This body joins a strain wave gear to the output flange of a robot's last wrist joint and must strain measurably with torque, 40 N m lasting and 107 N m at peak, while tilting loads stay out of the measured section; shear gauges on its front want about 1000 microstrain at peak and 1.5 mm of room below the flange. From its front face, twelve M3 screws and two 3 mm dowels (at 90° and 300°) on a 44 mm circle join it to the flange, and together they clamp a bearing ring of 50 mm bore and 57.6 mm outside that reaches from 2 mm in front to 6 mm behind. The gear's cup seats 10 mm behind, over a thin friction foil, with a 20 mm bore and eight M3 screws on a 26 mm circle; a 17 mm cable tube is bonded through the middle. Grease surrounds the rear; 300 a year.

Torque enters at the inner bolt circle and leaves at the outer one, so the measured section lies between them: four spokes joining a hub to a rim, each 6 mm wide and 2.4 mm thick. At a mean radius of 17.4 mm each carries 107/(4 × 0.0174) = 1540 N. That is 107 MPa of mean shear, 160 MPa in the middle, and 160/(2 × 80 000) = 1000 microstrain for the gauges.

The bearing ring sits on the 50 mm rim against a collar 55 mm across and 3 mm thick. The flange clamps it there, so tilting loads go from ring to flange and not through the spokes.

Heat-treated 42CrMo4 stays well within its elastic range at this stress. The blank is turned. Windows with rounded corners are milled through, and a groove from behind thins the spokes, leaving their front flat for the gauges 1.5 mm below the rim. A short pilot centres the cup.

CAD program (CadQuery, mm):

```python
"""Torque sensor 20. Its front looks toward +z and lies at z = -7; z = 0 is the joint's seam, 7 mm in front of it."""

import cadquery as cq

BOND = 0.03
CENTRING = 0.005
LEAD_IN = 0.5
PITCH = 0.5  # M3
PILOT, COLLAR, GAUGE_ROOM, PIN_LENGTH = 2, 3, 1.5, 10
CUP_SCREWS = 8
SPOKES = 4

tube_r, lip = 8.5, 5
bolt_m, pin_d, gear_m = 3, 3, 3
race_in, race_w = 25, 8
neck_r = 27.5
flange_bolt_r, flange_screws = 22, 12
hub_r, rim_r = 15.5, 19.3
spoke_w, spoke_t, spoke_fillet, window_corner = 6, 2.4, 1, 1.7
boss_bore, boss_bolt_r = 10, 13
rim_thread = 5  # tapped depth

race_low = -lip - race_w
sensor_top = -lip - PILOT
hub_face = race_low - COLLAR - 1
web = sensor_top - GAUGE_ROOM

bore, back, pilot = tube_r + BOND, hub_face + 1, boss_bore - CENTRING
edge = 0.3  # chamfer
sensor = (
    cq.Workplane("XZ")
    .polyline([
        (bore, web - edge), (bore + edge, web),
        (rim_r + 0.3, web), (rim_r + 0.3, sensor_top),
        (race_in - LEAD_IN, sensor_top), (race_in, sensor_top - LEAD_IN),
        (race_in, race_low),
        (neck_r - edge, race_low), (neck_r, race_low - edge),
        (neck_r, back + edge), (neck_r - edge, back),
        (hub_r - 0.3, back), (hub_r - 0.3, hub_face),
        (pilot, hub_face),
        (pilot, hub_face - PILOT + edge), (pilot - edge, hub_face - PILOT),
        (bore, hub_face - PILOT),
    ])
    .close()
    .revolve(360, (0, 0, 0), (0, 1, 0))
)

under, (inner, outer) = web - spoke_t, (hub_r - 0.1, rim_r + 0.1)
groove = (
    cq.Workplane("XY", origin=(0, 0, hub_face))
    .circle(outer)
    .circle(inner)
    .extrude(under - hub_face)
    .faces(">Z")
    .edges()
    .fillet(spoke_fillet)
)
sensor = sensor.cut(groove)  # thins the spokes from behind

sensor_windows = (
    cq.Sketch()
    .circle(rim_r)
    .circle(hub_r, mode="s")
    .parray(rim_r / 2, 0, 360, SPOKES)
    .rect(rim_r + 2, spoke_w, mode="s")
    .reset()
    .vertices()
    .fillet(window_corner)
)
sensor = sensor.cut(cq.Workplane("XY").placeSketch(sensor_windows).extrude(hub_face))

# Threads for the cup's hub, through the web
sensor = (
    sensor.copyWorkplane(cq.Workplane("XY", origin=(0, 0, hub_face)))
    .polarArray(boss_bolt_r, 180 / CUP_SCREWS, 360, CUP_SCREWS)
    .circle(gear_m / 2)
    .cutBlind(web - hub_face)
)

# A blind thread is drilled three pitches deeper than it is tapped
sensor = (
    sensor.copyWorkplane(cq.Workplane("XY", origin=(0, 0, sensor_top)))
    .polarArray(flange_bolt_r, 180 / flange_screws, 360, flange_screws)
    .circle(bolt_m / 2)
    .cutBlind(-rim_thread)
    .polarArray(flange_bolt_r, 180 / flange_screws, 360, flange_screws)
    .circle((bolt_m - PITCH) / 2)
    .cutBlind(-rim_thread - 3 * PITCH)
)

# Dowels: the reamed holes that they are pressed into
pin_turn = 180 + 360 / flange_screws
sensor = (
    sensor.copyWorkplane(cq.Workplane("XY", origin=(0, 0, sensor_top)))
    .polarArray(flange_bolt_r, 90, pin_turn, 2)
    .circle(pin_d / 2)
    .cutBlind(-PIN_LENGTH / 2)
    .polarArray(flange_bolt_r, 90, pin_turn, 2)
    .circle(pin_d / 2 - 0.1)
    .cutBlind(-PIN_LENGTH / 2 - 1)
)

result = sensor
```
